- Guides a motor's winding leads past its brake: three of 2.2 mm and two of 1.2 mm.
- The leads' plugs must pass with the wires on. The largest is 29.4 mm across its latches, 8.7 high and 18 long.
- Sits in a notch along the top of the brake: 32.6 mm wide, floor 41 mm above the shaft's axis, 36.65 mm long, open at both ends.
- The housing's bore lies over it: 116 mm across over the duct's front 12 mm, then 108.9 narrowing to 107.4 toward the rear. The duct's rear end stands in a window in the housing's wall, whose upper edge is 53.1 mm from the shaft's axis.
- One brake plate in the notch moves 0.15 mm at every stroke; no lead may touch it.
- Must stay put lengthways, with no screw in the brake.
- Up to about 138 °C.
- 3,000 a year.

Width is the tight direction: a 29.4 mm plug in a 32.6 mm notch. The duct is 32.4 mm wide outside, with walls of 0.8 to 1 mm, and at least 30.3 mm inside. That gives the plug 0.5 mm a side.

Height is dearer still, so the duct has no top. It is a trough, and the housing's bore serves as the lid. Above the 1 mm floor there is at least 9.8 mm of room at the edges of the plug's body, enough for 8.7.

The sides follow this lid. If they were 9 mm high all along, the bore would stand 1.8 to 1.9 mm clear of them over the moving plate, so a 1.2 mm lead could slip out there and touch the plate. Just in front of the plate it would stand 5.5 mm clear, enough for a 2.2 mm lead too. The sides are therefore 13.9 mm high under the 116 mm bore, fall from 10.2 to 9.5 under the narrower one, and are 9 mm high only at the window. That leaves 0.6 to 0.8 mm over them. At the two steps the openings are 0.9 and 1 mm long, too short for a lead.

The duct goes in only with its high end forward. All five leads must lie down between the sides before the motor is closed, or the 116 mm bore would pinch them.

A hook at each end, 20 mm wide and 2 deep, drops over the brake's end faces. The hooks stand 36.85 mm apart, 0.2 more than the brake's length, so they hold it lengthways without a fastener.

PPS-GF40 stands the temperature and moulds in these thin walls. The sides have 0.6 degrees of draft, and the floor's ends are rounded to 0.6 mm where the leads bend over them.

CAD program (CadQuery, mm):

```python
"""Lead duct. A trough in the brake's notch, hooked over both its ends; the housing's wall is its lid. Its x lies rearward along the shaft, from the brake's middle, and its z is up, from the notch's floor, 41 above the shaft's axis."""

import cadquery as cq

BRAKE_L = 21
DUCT_W = 32.4
DUCT_H = 9  # at the rear, in the wall's window
FRONT_H = 13.9  # under the 116 bore
NARROW_H = (10.2, 9.5)  # under the narrower bore, from front to rear
DUCT_T = 1
DUCT_PLAY = 0.1
DUCT_HOOK = (20, 2)  # width, depth
X_POLE = 162
AIR_GAP, ARMATURE_T, DISC_T, COUNTER_T = 0.15, 4.75, 6, 4.75  # the brake's gap, moving plate, disc and fixed plate, from rear to front
X_ARMATURE = X_POLE - AIR_GAP - ARMATURE_T
X_DISC = X_ARMATURE - DISC_T
X_COUNTER = X_DISC - COUNTER_T
BRAKE_STACK_L = X_POLE + BRAKE_L - X_COUNTER

inside = BRAKE_STACK_L + 2 * DUCT_PLAY
length = inside + 2 * DUCT_T
front_step, rear_step = (x - X_COUNTER - BRAKE_STACK_L / 2 for x in (X_ARMATURE - 1, X_POLE + 18))  # just before the narrower bore, and before the wall

duct = (
    cq.Workplane("XY")
    .rect(length, DUCT_W)
    .extrude(FRONT_H, taper=0.6)
    .faces(">Z")
    .workplane()
    .rect(2 * length, DUCT_W - 2 * DUCT_T + 0.2)
    .cutBlind(DUCT_T - FRONT_H, taper=0.6)
)

# the sides follow the bore, too close for a lead to slip out
above = (
    cq.Workplane("XZ")
    .polyline([
        (front_step, FRONT_H + 1),
        (front_step, NARROW_H[0]),
        (rear_step, NARROW_H[1]),
        (rear_step, DUCT_H),
        (length, DUCT_H),
        (length, FRONT_H + 1),
    ])
    .close()
    .extrude(DUCT_W, both=True)
)
hooks = (
    cq.Workplane("XY")
    .rarray(inside + DUCT_T, 1, 2, 1)
    .rect(DUCT_T, DUCT_HOOK[0])
    .extrude(-DUCT_HOOK[1])
)
duct = duct.cut(above).union(hooks)

duct = (
    duct.edges("|Y")
    .edges(cq.selectors.BoxSelector((-length, -DUCT_W, DUCT_T - 0.1), (length, DUCT_W, DUCT_T + 0.1)))
    .fillet(0.6)  # the leads bend over these
)

result = duct
```
